Design the head that hinges a crossbar to the top of a telescopic column. Datum: the tube's top end. The tube is 32 mm outside and 24 mm inside, with a 6 mm cross pin, square to the hinge axis, 15 mm below the datum. A gas spring with an M8 stud screws into your part from inside the tube, 45 mm below the datum. The hinge axis lies 30 mm above it. The crossbar is 30 mm square, has a 1 mm bush flange on each side, and turns ±12° on a hardened 10 m6 x 50 pin. A rubber shroud surrounds the head: 62 mm wide, closed in below by a ball of 35.5 mm radius about the axis, with a 49 mm mouth round the tube and a ceiling 22 mm over the axis. No gap may open for fingers as the head tilts. Side pull along the pin: 606 N. 600 a year.

The head is round and coaxial with its tube, so it is turned from bar, and a slot is milled for the crossbar. The slot is 32.4 mm wide, 0.4 mm more than bar and flanges. Its floor lies 22 mm under the axis: at 12° the bar's underside drops 15.3 + 5.3 = 20.6 mm at the edge of the 50 mm head and still clears it.

Below, the head is cut to a ball of 35 mm radius about the hinge axis. It turns 0.5 mm inside the shroud's ball. The rim of the mouth lies 43.6° from the column's axis; at 12° one side of it passes the edge of the head's ball, and the gap to the 50 mm head grows to 35.5 × sin 55.6° − 25 = 4.3 mm, and to just under 5 mm at the slot. That is still too narrow for a finger.

The ears are 8.8 mm thick at the middle. The side pull bends them with 606 N × 22 mm, about 60 MPa. The pin is pressed into bores reamed in line to 9.98 mm. Its 0.026 to 0.035 mm of interference keeps the rims of the bores under 130 to 180 MPa of tension for good. Across the grain, 7075-T6 can crack by stress corrosion from about 50 MPa, so I use 7075-T73, which stands about 300 MPa.

A 23.75 mm spigot, 45 mm long, goes into the tube. It takes the cross pin and has an M8 thread in its end for the gas spring.

The part in build123d (millimetres):

```python
"""Column fork."""

from build123d import *

INNER_D, INNER_WALL, INNER_TOP = 32, 4, 1000
INNER_BORE = INNER_D - 2 * INNER_WALL
FORK_D, FORK_H = 50, 42
FORK_SPIGOT, FORK_FLOOR, FORK_PIN_Z, FORK_PIN_D = 45, 8, 985, 6
PIVOT_D = 10
BUSH_T = 1
DOWEL_TIGHT = 0.02  # holes for m6 dowels are reamed so much under size
FORK_BALL_R = 35
YOKE_Z = 1030
YOKE_W = 30
FORK_GAP = YOKE_W + 2 * BUSH_T + 0.4
X, Y, Z = Vector(1, 0, 0), Vector(0, 1, 0), Vector(0, 0, 1)
UP, DOWN = (Align.CENTER, Align.CENTER, Align.MIN), (Align.CENTER, Align.CENTER, Align.MAX)
PITCH = {3: 0.5, 4: 0.7, 5: 0.8, 6: 1, 8: 1.25, 10: 1.5, 12: 1.75, 16: 2}
TAP_DRILL = {3: 2.5, 4: 3.3, 5: 4.2, 6: 5, 8: 6.8, 10: 8.5, 12: 10.2, 16: 14}


def facing(point, way, x_dir=None):
    """A place at point whose z looks along way."""
    return Location(Plane(point, x_dir=x_dir, z_dir=way))


def round_bar(d, z0, z1, mode=Mode.ADD):
    with Locations((0, 0, z0)):
        Cylinder(d / 2, z1 - z0, align=UP, mode=mode)


def drill(d, depth, *places):
    """Holes that go in against the z of each place."""
    with Locations(*places):
        Cylinder(d / 2, depth, align=DOWN, mode=Mode.SUBTRACT)


def tap(d, depth, *places):
    """Blind threads, each with its pilot hole two pitches deeper."""
    drill(d, depth, *places)
    drill(TAP_DRILL[d], depth + 2 * PITCH[d], *places)


def circles(part, *rims):
    """The round edges of a turned piece, each given by its diameter and height."""
    return [e for e in part.edges().filter_by(GeomType.CIRCLE)
            if any(abs(2 * e.radius - d) < 0.01 and (e.arc_center - Z * z).length < 0.01 for d, z in rims)]


spigot = INNER_BORE - 0.25
with BuildPart() as fork:
    round_bar(FORK_D, 0, FORK_H)
    with Locations((0, 0, YOKE_Z - INNER_TOP)):
        Sphere(FORK_BALL_R, mode=Mode.INTERSECT)
    round_bar(spigot, -FORK_SPIGOT, 0)
    chamfer(circles(fork, (FORK_D, FORK_H), (spigot, -FORK_SPIGOT)), 1)
    with Locations((0, 0, FORK_FLOOR)):
        Box(FORK_D + 2, FORK_GAP, FORK_H, align=UP, mode=Mode.SUBTRACT)
    tap(8, 13, facing((0, 0, -FORK_SPIGOT), -Z))
    drill(FORK_PIN_D, INNER_D, facing((INNER_D / 2, 0, FORK_PIN_Z - INNER_TOP), X))
    drill(PIVOT_D - DOWEL_TIGHT, FORK_D, facing((0, FORK_D / 2, YOKE_Z - INNER_TOP), Y))

result = fork.part
```
